Design the robot's forearm, 800 a year, as light as is sensible. Datum: x forward along the roll axis, y left, z up; the elbow axis runs across at x = 0, z = -155.

- Elbow reducer: 164 mm case, seat at y = -6, twelve M6 on a 148 mm circle. Its motor: face at y = 25, pilot 110, four M8 on 130.
- Wrist: joint at x = 266, bore 116, M6 on 134.
- Drive shafts: along x, largest 32 mm, in a 42 x 7 bearing at x = -50.
- Roll motor, its shaft pointing back: face at x = -47, y = 82.5, pilot 60, M5 on 75, sliding 3 mm in y.
- Plate for two more motors: x = -87, six M5 at y = -46, 41, 108 and z = ±39.
- Valve tray: z = 76, M5 at x = -57, 177 and y = ±12.
- Elbow stops: the forearm swings 70° down and 210° up from square to the link arm. A degree beyond, two buffers, 25 mm across and 15 high with M8 studs, meet that arm's 60 mm wide dog, 102 mm from the elbow axis at y = -55.
- Conduit clamp: seat at x = 125, y = 152, z = -59, two M6 56 mm apart.
- Elbow's zero gauge: seat at x = 12, y = -16, z = -268, 8 mm sleeve, two M4 36 mm apart.

Elbow torque peaks at 1,100 N m. Expect dust and splashes.

The forearm has to join a reducer drum, a shaft tunnel and a belt room, all closed against dust. A welded box would need many seams, so I cast it in A356, in sand with a pack of cores, which suits 800 a year.

The tunnel is a tapering box with walls of 5 to 7 mm, about 90 by 96 mm at the wrist. With its lower corners cut and a roof of 6 mm, that section would see 24 MPa even if the whole 1,100 N m reached it, still far below the yield of A356. The wrist bolts to a 14 mm flange with a spigot for its 116 mm bore.

Round the elbow reducer stands a drum 182 mm across, which leaves 9 mm of wall at the seat. Reducer seat and motor pilot share one axis, so the pinion meets its gear true.

At the rear, a pocket and a slot let the roll motor slide to tension its belt. Two cast posts carry the tray. Elbow, belt case and wrist flange are milled from four sides.

CAD program (CadQuery, mm):

```python
"""Forearm."""

import math
import cadquery as cq

ARM_RISE = 155  # axis 4 above axis 3
DRAFT = 2
STOCK = 3
LEAD_IN = 0.5
SEAT, SLIP = 0.01, 0.04  # on the diameter: grip of a bearing's ring (m5, N7), and play of a sliding fit
THREAD_PITCH = {4: 0.7, 5: 0.8, 6: 1, 8: 1.25}
CLEARANCE = {6: 6.6}
SNAP_RINGS = {42: (43.2, 1.5)}  # type SB, by bore: groove, thickness
ELBOW_MOTOR_PLATE, ELBOW_MOTOR_PILOT, ELBOW_MOTOR_CIRCLE, ELBOW_MOTOR_SCREW, ELBOW_MOTOR_BOLT = 10, 110, 130, 8, 25
WRIST_MOTOR_PILOT, WRIST_MOTOR_CIRCLE = 60, 75
ELBOW_GEAR_D, ELBOW_GEAR_LENGTH, ELBOW_GEAR_CIRCLE, ELBOW_GEAR_SCREW, ELBOW_GEAR_COUNT = 164, 62, 148, 6, 12
ELBOW_GEAR_PORT = 36
GAUGE_SLEEVE = 8
SEAT_DEPTH = 62
CLAMP_HEIGHT = 25
CLAMP_SPAN = 56
LINK_FACE = -68
A3_SEAT = LINK_FACE + ELBOW_GEAR_LENGTH
ELBOW_R, ELBOW_Y, A3_MOTOR_Y = 91, -54, 25
STOP_FLANGE_R, STOP_FLANGE_Y, EAR_Y, ELBOW_NECK_Y = 120, (-34, -16), -38, (-28, 4)
A3_RANGE = (-210, 70)  # down from square to the link arm
ELBOW_LUG_TOP, ELBOW_LUG_T = -67, 16
ELBOW_BUFFER, ELBOW_BUFFER_R, ELBOW_BUFFER_Y, DOG_HALF = (25, 15), 102, -55, 30  # the link arm's dog meets these buffers
CASE_X = (-87, -47)
BELT_Y = 82.5
TAKE_UP = (-1, 2)  # the motors of axes 4 and 5 slide in to take their belts, and out to tension them
NUT_PLATE_SUNK = 3
SLIDE_HOLE = 9
ARM_END = 266
ARM_FLANGE_T = 14
BARREL_D = 152
POST_TOP = 76
CASE_FLOOR = -56
BULKHEAD_X = -50
X, Y, Z = cq.Vector(1, 0, 0), cq.Vector(0, 1, 0), cq.Vector(0, 0, 1)
CENTRE = [(0, 0)]


def polar(r, angle, x=0, y=0):
    return x + r * math.cos(math.radians(angle)), y + r * math.sin(math.radians(angle))


def circle_of(d, count, start=0):
    return [polar(d / 2, start + 360 * k / count) for k in range(count)]


def grid(xs, ys):
    return [(x, y) for x in xs for y in ys]


def at(x, y, z, normal, along=None):
    """A plane; its own x is X, or Y if it faces along X."""
    return cq.Plane((x, y, z), along or (Y if abs(normal.x) > 0.9 else X), normal)


def offset(plane, by):
    return cq.Plane(plane.origin + plane.zDir * by, plane.xDir, plane.zDir)


def side(y):
    """The plane at y whose coordinates are x and z; it faces -Y."""
    return at(0, y, 0, -Y)


def heading(angle):
    """The direction at an angle in such a plane."""
    x, z = polar(1, angle)
    return cq.Vector(x, 0, z)


def across(x, normal=X):
    return at(x, 0, 0, normal)


def corners(*points):
    """The circles at a polygon's corners (x, y, radius); a hollow corner gets a negative radius."""
    circles = []
    for before, (x, y, *r), after in zip(points[-1:] + points, points, points[1:] + points):
        a, b = (cq.Vector(p[0] - x, p[1] - y, 0).normalized() for p in (before, after))
        turn = b.cross(a).z
        centre = cq.Vector(x, y, 0) + (a + b) * (r[0] / abs(turn) if r else 0)
        circles.append((centre.x, centre.y, math.copysign(r[0], turn) if r else 0))
    return circles


def oblong(x0, x1, y0, y1, r):
    return [(x0 + r, y0 + r, r), (x1 - r, y0 + r, r), (x1 - r, y1 - r, r), (x0 + r, y1 - r, r)]


def inset(circles, by):
    return [(x, y, r - by) for x, y, r in circles]


def tangents(circles):
    """The straight stretches of a string laid anticlockwise round circles (x, y, radius)."""
    lines = []
    for (x0, y0, r0), (x1, y1, r1) in zip(circles, circles[1:] + circles):
        angle = math.degrees(math.atan2(y1 - y0, x1 - x0) - math.acos((r0 - r1) / math.hypot(x1 - x0, y1 - y0)))
        lines.append((polar(r0, angle, x0, y0), polar(r1, angle, x1, y1)))
    return lines


def outline(circles, plane="XY"):
    """That string, drawn on a plane."""
    if len(circles) == 1:
        x, y, r = circles[0]
        return cq.Workplane(plane).moveTo(x, y).circle(r)
    lines = tangents(circles)
    string = cq.Workplane(plane).moveTo(*lines[0][0])
    for (_, b), (c, _) in zip(lines, lines[1:] + lines):
        string = string.lineTo(*b)
        if math.dist(b, c) > 1e-6:
            string = string.tangentArcPoint(c, relative=False)
    return string.close()


def prism(plane, circles, height):
    return outline(circles, plane).extrude(height).val()


def boss(plane, circles, height, edge=0, draft=DRAFT):
    """A drafted pad with a rounded top edge; a negative height stands on the plane's back."""
    pad = outline(circles).extrude(abs(height), taper=draft)
    if edge:
        pad = pad.faces(">Z").edges().fillet(edge)
    if height < 0:
        pad = pad.mirror("XY")
    return pad.val().moved(plane.location)


def spun(plane, *points):
    """A profile of (radius, height, corner radius) revolved about the plane's normal."""
    return outline(corners(*points), "XZ").revolve(360, (0, 0, 0), (0, 1, 0)).val().moved(plane.location)


def ring(bore, d, z0, z1, plane):
    return spun(plane, (bore / 2, z0), (d / 2, z0), (d / 2, z1), (bore / 2, z1))


def together(shapes):
    return cq.Workplane().newObject(list(shapes))


def repeated(tool, plane, spots):
    return cq.Workplane(plane).pushPoints(spots).eachpoint(lambda spot: tool.moved(spot), True)


def bored(plane, d, depth):
    """A bore with a lead-in"""
    r = d / 2
    return spun(plane, (0, -depth), (r, -depth), (r, -LEAD_IN), (r + LEAD_IN, 0), (0, 0))


def drilled(plane, d, depth, spots=CENTRE):
    return repeated(ring(0, d, -depth, 0, cq.Plane.XY()), plane, spots)


def tapped(plane, size, depth, spots=CENTRE):
    r, pitch = size / 2, THREAD_PITCH[size]
    core, floor = r - pitch / 2, -depth - 2.5 * pitch
    tool = spun(cq.Plane.XY(), (0, floor), (core, floor), (core, -depth), (r, -depth), (r, 0), (0, 0))
    return repeated(tool, plane, spots)


CLAMP_HOLES = grid((-CLAMP_SPAN / 2, CLAMP_SPAN / 2), [0])
GAUGE_HOLES = grid((-18, 18), [0])


def bearing_seat(mouth, d, sunk, width):
    """A bearing lies so far sunk in a bore, between its shoulder and a snap ring."""
    groove, thickness = SNAP_RINGS[round(d)]
    return [bored(mouth, d, sunk + width), ring(d - 1, groove, -thickness - 0.1, 0, offset(mouth, thickness + 0.1 - sunk))]


BUFFER_STUD = (8, 12)


def motor_holes(circle):
    return circle_of(circle, 4, 45)


def eight(d):
    return circle_of(d, 8, 22.5)


A3_GAUGE_SPOT = polar(114, -84)


def a3_plane(y, normal, along=None):
    return at(0, y, -ARM_RISE, normal, along)


def round_a3(r, angle):
    return polar(r, angle, 0, -ARM_RISE)


ARM_ROWS = [(-86, -52, 40, -44, 44), (-58, -56, 44, -64, 66), (170, -47, 44, -54, 48), (ARM_END - 8, -46, 44, -52, 44)]  # x, y0, y1, z0, z1
ARM_WALL = 7
CASE_PLAN = corners((-58, -46, 16), (126, -46, 22), (126, 46, 22), (-58, 46, 16))
PLATE_HOLES = grid((-46, 41, 108), (-39, 39))
STOP_ANGLES = {1: A3_RANGE[1] + 1 - 90, -1: A3_RANGE[0] - 1 + 270}  # where the link arm lies, a degree beyond each end of its range
FILLER_ANGLE, LUG_FACE = sum(STOP_ANGLES.values()) / 2, DOG_HALF + ELBOW_BUFFER[1]
A3_GEAR_SEAT, A3_MOTOR_SEAT = a3_plane(A3_SEAT, -Y, heading(FILLER_ANGLE)), a3_plane(A3_MOTOR_Y, Y)  # the reducer is turned to its oil filler
A4_MOTOR_SEAT = at(CASE_X[1], BELT_Y, 0, X)
PLATE_SCREWS = tapped(across(CASE_X[0], -X), 5, 14, PLATE_HOLES)
PLATE_PINS = [(-28, 39), (75, 39)]
BARREL_CIRCLE, BARREL_PILOT = 134, 116
WRIST_HOLES = eight(BARREL_CIRCLE)  # behind the conduit's bracket a dowel takes a screw's place
WRIST_SCREWS = drilled(across(ARM_END), CLEARANCE[6], ARM_FLANGE_T, WRIST_HOLES[:5] + WRIST_HOLES[6:])
WRIST_PIN = drilled(across(ARM_END), 5, 9, WRIST_HOLES[5:6])
CASE_CAP = bored(at(-73, 126, 0, Y), 20, 14)  # the belt of axis 5 is guided and its tension tried through it
TRAY_SCREWS = tapped(at(0, 0, POST_TOP, Z), 5, 10, grid((-57, 177), (-12, 12)))
A3_BUFFERS = [tapped(offset(at(x, ELBOW_BUFFER_Y, z, heading(angle - 90 * way)), -LUG_FACE), BUFFER_STUD[0], ELBOW_LUG_T)
              for way, angle in STOP_ANGLES.items() for x, z in [round_a3(ELBOW_BUFFER_R, angle)]]
GUARD_X, GUARD_T, ARCH_Y, CLAMP_SPOT, CLAMP_ANGLE = 190, 12, -13, cq.Vector(125, 177, 96 - ARM_RISE), 76
ARM_CLAMP = offset(cq.Plane(CLAMP_SPOT, heading(CLAMP_ANGLE + 90), Y), -CLAMP_HEIGHT)
A3_GAUGE = at(A3_GAUGE_SPOT[0], STOP_FLANGE_Y[1], A3_GAUGE_SPOT[1] - ARM_RISE, Y)
ARM_TIES = {"keel": at(-64, 92, -46, -Z, -X), "case": at(-68, 68, 46, Z, -X)}
NUT_PLAN = corners((-32, -32, 6.5), (32, -32, 6.5), (39, 0, 6.5), (32, 32, 6.5), (-32, 32, 6.5))
NUT_TURN = 180  # how far the sliding motor's nut plate is turned
A4_NUT_SEAT = at(CASE_FLOOR + NUT_PLATE_SUNK, BELT_Y, 0, -X)


def motor_slide(seat, turn, depth, wall):
    """A pocket down to the seat of a sliding motor's nut plate; below it, the slot that guides the pilot, and wide holes for the screws"""
    plan = [(*polar(math.hypot(x, y), math.degrees(math.atan2(y, x)) + turn), r) for x, y, r in NUT_PLAN]
    return [prism(offset(seat, depth), [(x + TAKE_UP[x > 1], y, r + 0.5) for x, y, r in plan], -depth),
            prism(seat, [(x, 0, WRIST_MOTOR_PILOT / 2 + 0.1) for x in TAKE_UP], -wall),
            drilled(seat, SLIDE_HOLE, wall, [(x + sum(TAKE_UP) / 2, y) for x, y in motor_holes(WRIST_MOTOR_CIRCLE)])]


FOREARM_CUTS = [
    bored(offset(A3_GEAR_SEAT, 14), ELBOW_GEAR_D, 14),
    tapped(A3_GEAR_SEAT, ELBOW_GEAR_SCREW, 2 * ELBOW_GEAR_SCREW + 2, circle_of(ELBOW_GEAR_CIRCLE, ELBOW_GEAR_COUNT, 180 / ELBOW_GEAR_COUNT)),
    drilled(side(STOP_FLANGE_Y[0]), 14, STOP_FLANGE_Y[1] - STOP_FLANGE_Y[0] - 6, [round_a3(108, angle) for angle in (-118, -46, 49)]),
    bored(at(A3_GAUGE.origin.x, EAR_Y, A3_GAUGE.origin.z, -Y), 14, 4),
    drilled(at(A3_GAUGE.origin.x, EAR_Y, A3_GAUGE.origin.z, -Y), GAUGE_SLEEVE, STOP_FLANGE_Y[1] - EAR_Y),
    prism(A3_MOTOR_SEAT, [(0, 0, 166 / 2)], 6),
    bored(A3_GEAR_SEAT, ELBOW_MOTOR_PILOT, A3_MOTOR_Y - A3_SEAT + STOCK + 1),
    tapped(A3_MOTOR_SEAT, ELBOW_MOTOR_SCREW, ELBOW_MOTOR_BOLT - ELBOW_MOTOR_PLATE + 4, motor_holes(ELBOW_MOTOR_CIRCLE)),
    prism(across(CASE_X[0], -X), oblong(-66, 134, -62, 62, 11), 6),
    *bearing_seat(across(BULKHEAD_X - 3.5, -X), 42 - SEAT, 3.5, 7), CASE_CAP,
    *motor_slide(A4_NUT_SEAT, NUT_TURN, A4_NUT_SEAT.origin.x - CASE_X[0], 10),
    PLATE_SCREWS, drilled(across(CASE_X[0], -X), 5, 9, PLATE_PINS),
    prism(across(ARM_END + 4), [(0, 0, 160 / 2)], 6),
    ring(BARREL_PILOT - 2 * SLIP, 164, -4, 0, across(ARM_END + 4)), WRIST_SCREWS, WRIST_PIN]
A4_MOTOR_FACE = prism(at(0, 128, 0, Y), oblong(CASE_X[1], CASE_X[1] + 24, -60, 60, 11), -83)
FOREARM_JIG_HOLES = [TRAY_SCREWS, tapped(A3_GAUGE, 4, 8, GAUGE_HOLES), *A3_BUFFERS, tapped(ARM_CLAMP, 6, 12, CLAMP_HOLES),
                     *(tapped(seat, 4, 8) for seat in ARM_TIES.values())]


def arm_section(x, y0, y1, z0, z1, wall=0):
    """Flat sides, a round-edged back and a keel of two chamfers."""
    plan = corners((y0 + 24, z0, 12), (y1 - 20, z0, 12), (y1, z0 + 26, 12), (y1, z1, 14), (y0, z1, 14), (y0, z0 + 26, 12))
    return outline(inset(plan, wall), across(x)).val()


def arm_panel(wall=0):
    """The raised panel on the right side; with a wall, the tunnel's step behind it, which keeps that wall even."""
    (x0, y0, *_), (x1, y1, *_) = ARM_ROWS[1:3]
    along = cq.Vector(x1 - x0, y1 - y0, 0).normalized()
    plan = corners((24, 14, 6), (48, -29, 6), (186, -22, 6), (212, 33, 6), (52, 45, 6))
    return boss(at(x0, y0 + 1 + wall, 0, along.cross(Z), along), inset(plan, wall / 4), 3, draft=30)


def gear_room():
    """The cored room of a reducer and its motor's shaft, with stock on the seats."""
    r, pilot, length = ELBOW_GEAR_D / 2, ELBOW_MOTOR_PILOT / 2 - STOCK, A3_MOTOR_Y - A3_SEAT
    return spun(A3_GEAR_SEAT, (0, -length - 9), (pilot, -length - 9), (pilot, STOCK), (r - STOCK - 3, STOCK), (r - STOCK, STOCK + 3),
                (r - STOCK, 12), (r + 2, 12), (r + 2.5, SEAT_DEPTH + 12), (0, SEAT_DEPTH + 12))


def oil_ways():
    """The cored holes through which the reducer's filler and drain are reached"""
    flat = ELBOW_GEAR_D / 2 - 1
    return [ring(0, 18, flat - 3, flat + length, a3_plane(LINK_FACE + ELBOW_GEAR_PORT, heading(FILLER_ANGLE + turn)))
            for turn, length in ((0, 62), (180, 16))]


def forearm_rooms():
    """The cores of the shaft tunnel, the belt room with the bulkhead's hole, and the reducer's room"""
    back = CASE_X[0]
    rows = [(BULKHEAD_X + 13, *ARM_ROWS[1][1:]), ARM_ROWS[2], (ARM_END + 30, *ARM_ROWS[3][1:])]
    belt_room = [
        boss(across(back - 25), [(0, 0, 32.5), (BELT_Y, 0, 33.5)], CASE_FLOOR - back + 25, draft=1),
        spun(across(0), (0, -70), (29, -70), (28.5, BULKHEAD_X - 3.5), (18.5, BULKHEAD_X - 3.5), (18.5, -30), (0, -30)),
        ring(0, WRIST_MOTOR_PILOT - 2 * STOCK, -20, 15, A4_MOTOR_SEAT)]
    tunnel = [cq.Solid.makeLoft([arm_section(*row, wall=ARM_WALL) for row in rows], True), arm_panel(ARM_WALL)]
    return [*belt_room, *tunnel, gear_room()]


def elbow_lug(way):
    """A stop lug from the side: its face is parallel to the link arm at the stop."""
    angle = STOP_ANGLES[way]
    plan = ((70, LUG_FACE, 0), (126, LUG_FACE, 3), (122, LUG_FACE + ELBOW_LUG_T, 6), (58, LUG_FACE + ELBOW_LUG_T, 0))
    return corners(*((*polar(aside, angle + 90 * way, *round_a3(along, angle)), r) for along, aside, r in plan[::way]))


def forearm_casting():
    back, front = CASE_X
    arm = cq.Workplane(obj=cq.Solid.makeLoft([arm_section(*row) for row in ARM_ROWS], True))
    arm = arm.union(together([boss(across(back - STOCK), CASE_PLAN, front - back + STOCK - 1, 4, 0)]))
    arm = arm.union(together([boss(offset(A4_MOTOR_SEAT, -4), oblong(-37, 37, -38, 38, 12), 4 + STOCK)]))

    # elbow: the reducer's drum, a neck up to the arm, and a round flange with the gauge's ear, two stop lugs and the oil filler between them
    drum_end = A3_MOTOR_Y - ELBOW_Y + STOCK
    arm = arm.union(together([spun(a3_plane(ELBOW_Y, Y), (0, 0), (ELBOW_R + 1, 0, 2), (ELBOW_R, 64, 8), (80, 68, 3), (79, drum_end), (0, drum_end))]))
    neck, (face, behind) = [(0, -ARM_RISE, 84), (104, -58, 12), (-66, -54, 12)], STOP_FLANGE_Y
    arm = arm.union(together(boss(side(behind + 2), neck, behind + 2 - y, 6) for y in ELBOW_NECK_Y))
    flange = [(*round_a3(107, -122), 14), (0, -ARM_RISE, STOP_FLANGE_R), *((*round_a3(108, FILLER_ANGLE + turn), 31) for turn in (-22, 0, 18)),
              (*round_a3(88, 86), 14), (0, -ARM_RISE, 60)]
    arm = arm.union(together([boss(side(behind), flange, behind - face, 3)]))
    x, z = A3_GAUGE.origin.x, A3_GAUGE.origin.z
    arm = arm.union(together([boss(side(behind), oblong(x - 29, x + 29, z - 17, z + 12, 7), behind - EAR_Y, 2)]))
    arm = arm.union(together(boss(side(face + 4), elbow_lug(way), face + 4 - ELBOW_LUG_TOP, 2, 0) for way in STOP_ANGLES))
    arm = arm.union(together([spun(a3_plane(LINK_FACE + ELBOW_GEAR_PORT, heading(FILLER_ANGLE)), (0, 80), (14, 80), (13, 132, 3), (0, 132))]))

    # round flange for the wrist, posts for the tray, guard, clamp lug and arch of the conduit, and side rib
    arm = arm.union(together([spun(across(ARM_END), (0, -ARM_FLANGE_T), (BARREL_D / 2, -ARM_FLANGE_T, 3), (BARREL_D / 2, STOCK),
                                   (62, STOCK), (61, 4 + STOCK), (0, 4 + STOCK))]))
    root = ARM_END - ARM_FLANGE_T
    arm = arm.edges(cq.selectors.BoxSelector((root - 1, -70, -70), (root + 1, 70, 70), boundingbox=True)).fillet(4)
    arm = arm.union(together(boss(at(x, 0, 30, Z), oblong(-11, 11, -36, 36, 9), POST_TOP - 30, 2) for x in (-57, 177)))
    arm = arm.union(together([prism(across(GUARD_X), oblong(-49, -2, -146, 10, 8), GUARD_T),
                              prism(ARM_CLAMP, oblong(-38, 38, -7.5, 7.5, 7), ARCH_Y - ARM_CLAMP.origin.y)]))
    arch = corners((90, -40), (90, -88), (GUARD_X - 10, -102, 26), (GUARD_X - 7, -145, 7), (GUARD_X + 9, -145, 7), (GUARD_X + 9, -40))
    arm = arm.union(together(boss(side(ARCH_Y), arch, height, 5) for height in (-7, 7)))
    arm = arm.union(together([boss(side(-42), [(168, 0, 7), (234, 0, 7)], 15, 3, 8),
                              boss(side(-24), oblong(168, 186, -2, POST_TOP - 2, 4), 29, 4)]))
    arm = arm.union(together([arm_panel()]))
    arm = arm.cut(together([*forearm_rooms(), *oil_ways()]))
    return arm.cut(together(prism(across(160), [(*spot, 6.5)], 34) for spot in WRIST_HOLES[1:3]))  # a driver reaches the wrist's upper screws through the post


arm = forearm_casting()
for tool in [*FOREARM_CUTS, A4_MOTOR_FACE, *FOREARM_JIG_HOLES]:
    arm = arm.cut(tool)

result = arm
```
